A hand valve is mounted outside a 1.5 mm tray wall, but its handle is turned from inside, through a 44 mm hole. The handle reaches 16 mm beyond the valve's mounting face, and a 20-litre canister slides past the inside of the wall, so the handle must not stand out there. This part goes between valve and wall. Two M5 studs project from the wall; from the hole's centre they sit 30 mm to the right and 30 mm to the left, both 11 mm up. Paint and rinsing water splash it, nuts clamp it, and 300 are wanted each year.

The handle needs 16 mm of depth and the wall gives 1.5. A spacer 15 mm thick makes 16.5, so the handle ends 0.5 mm behind the wall's inner face.

The bore is 44 mm like the wall's hole, which leaves fingers the full opening. Round it runs a 5 mm rim, with two rounded ears of 8 mm radius for the studs. Their holes are 5.5 mm, and 7 mm of material stays between each hole and the bore.

Acetal takes up hardly any water, isn't harmed by paint, and is stiff enough for two clamped M5 nuts. The outline is the same through the whole thickness, so it is milled from plate and drilled in a jig. A mould would not pay at this number.

The model, in FreeCAD:

```python
"""Valve spacer."""

import math
import FreeCAD as App
import Part
from FreeCAD import Vector


def sin(degrees):
    return math.sin(math.radians(degrees))


def cos(degrees):
    return math.cos(math.radians(degrees))


SIDES = (1, -1)
Z = Vector(0, 0, 1)
CLEAR = {3: 3.4, 4: 4.5, 5: 5.5, 6: 6.6, 8: 8.5}  # clearance holes by thread
FLUSH_HOLE = 44
FLUSH_SCREWS = [(s * 30, 11) for s in SIDES]
FLUSH_RECESS = 15  # the valve's handle is turned from inside the tray, and lies behind the wall's inner face, out of the canister's way


def link(circles, t):
    """The smooth outline round circles (u, v, radius), given anticlockwise, extruded."""
    pairs = list(zip(circles, circles[1:] + circles[:1]))
    sides = [math.degrees(math.atan2(b[1] - a[1], b[0] - a[0]) - math.acos((a[2] - b[2]) / math.dist(a[:2], b[:2]))) for a, b in pairs]
    rim = lambda c, angle: Vector(c[0] + c[2] * cos(angle), c[1] + c[2] * sin(angle), 0)
    edges = []
    for (a, b), this, following in zip(pairs, sides, sides[1:] + sides[:1]):
        edges.append(Part.LineSegment(rim(a, this), rim(b, this)).toShape())
        edges.append(Part.Arc(rim(b, this), rim(b, this + (following - this) % 360 / 2), rim(b, following)).toShape())
    return Part.Face(Part.Wire(edges)).extrude(Z * t)


def flush_flange(t):
    (right, left), round_part = [(*at, 8) for at in FLUSH_SCREWS], (0, 0, FLUSH_HOLE / 2 + 5)
    flange = link([round_part, right, round_part, left], t)
    for u, v in FLUSH_SCREWS:
        flange = flange.cut(Part.makeCylinder(CLEAR[5] / 2, t, Vector(u, v, 0)))
    return flange


part = flush_flange(FLUSH_RECESS)
part = part.cut(Part.makeCylinder(FLUSH_HOLE / 2, FLUSH_RECESS))

result = part
Part.show(result)
```
